- Needed: an outer bearing for the pinion that turns a small camera turntable. It must also keep the pinion on its shaft, as nothing else does.
- Datum: the turntable's axis and the underside of its deck; depths run downward.
- Pinion: axis at 26.25 mm radius. Teeth end at 5.8 mm depth; a plain Ø5 hub goes on to 8.4 mm.
- The motor's face lies 1.6 mm above the datum. Its own bush may take 10 N. The teeth push with 24 N at 3.95 mm depth.
- Fixed gear beside it: tip radius 22.85 mm.
- A wall of the turntable stands at 32.1 mm radius; the fixed base lies at 9 mm depth, and a ring on it, from 31 mm radius outward, rises to 8 mm.
- Two 2 mm tapping screws come down through the deck at 27.5 mm radius, 23° either side of the pinion.
- Greased; 20,000 a year.

The motor's bush cannot take 24 N alone, so the support goes as far out on the hub as the space allows. A plate 2.4 mm thick, flush with the hub's end, puts the bearing's middle 8.8 mm from the motor's face. The teeth act at 5.55 mm, so the bush keeps 24 × 3.25 / 8.8 = 9 N.

I mould it in acetal, which runs on the hub without a separate bush.

- The bore is 5.1 mm. The plate's face lies 0.2 mm from the teeth and so keeps the pinion on.
- The plate is an arc from 23.3 to 30.3 mm radius, clear of gear, ring and wall.
- A closed bore would leave only 0.4 mm of wall toward the gear. I open it there with a 3.2 mm mouth; the gear pushes the pinion sideways and outward.
- Two legs 8.4 mm long reach the deck, with pilot holes for the screws.

The model, in build123d:

```python
"""Pinion steady, about the turntable's axis, with the pinion on +x. z = 0 is the plate's lower face, 8.4 mm below the deck's underside; z runs up."""

from math import cos, radians, sin, tan
from build123d import *

WALL, DRAFT, FINE_DRAFT = 2, 1, 0.5
SLIP = 0.1
WIDE_RUNNING = 0.5
BOSS_D = 4.4
PILOT_D = 1.6
MODULE = 0.5
PINION_TEETH = 15
PAN_TEETH = 90
PINION_HUB_D = 5
PAN_CENTRES = MODULE * (PINION_TEETH + PAN_TEETH) / 2
MOTOR_SHAFT_L = 10
MOTOR_SEAT_T = 1.6
STEADY_R, STEADY_ARC, STEADY_SPAN, STEADY_T, STEADY_LEG_R, STEADY_MOUTH = (23.3, 30.3), 58, 46, 2.4, 27.5, 3.2
DECK_Z = 8
UP = (Align.CENTER, Align.CENTER, Align.MIN)
CUT = Mode.SUBTRACT


def slope(height, angle=DRAFT):
    return height * tan(radians(angle))


def polar(radius, angle):
    return radius * cos(radians(angle)), radius * sin(radians(angle))


def taper(d, h, mode=Mode.ADD, draft=FINE_DRAFT):
    """A drafted boss or cored hole, d across at its start, running up by h (down if h is negative)."""
    Cone(d / 2, d / 2 - slope(abs(h), draft), abs(h), rotation=(180 * (h < 0), 0, 0), align=UP, mode=mode)


def sector(radii, span, angle, z):
    with BuildSketch(Plane.XY.offset(z)) as outline:
        Circle(radii[1])
        Circle(radii[0], mode=CUT)
        Polygon((0, 0), *[polar(2 * radii[1], angle + side * span / 2) for side in (-1, 0, 1)], align=None, mode=Mode.INTERSECT)
    return outline.sketch


STEADY_Z = DECK_Z + MOTOR_SEAT_T - MOTOR_SHAFT_L

height = DECK_Z - STEADY_Z
with BuildPart() as steady:
    with BuildSketch():
        add(sector(STEADY_R, STEADY_ARC, 0, 0))
        fillet(vertices(), WALL)
        with Locations((PAN_CENTRES, 0)):
            Circle((PINION_HUB_D + SLIP) / 2, mode=CUT)
            Rectangle(PINION_HUB_D, STEADY_MOUTH, align=(Align.MAX, Align.CENTER), mode=CUT)  # open toward the pan gear
    extrude(amount=STEADY_T)
    with PolarLocations(STEADY_LEG_R, 2, -STEADY_SPAN / 2, STEADY_SPAN, endpoint=True):
        taper(BOSS_D + WIDE_RUNNING, height)
        with Locations((0, 0, height)):
            taper(PILOT_D, -height, CUT)

result = steady.part
```
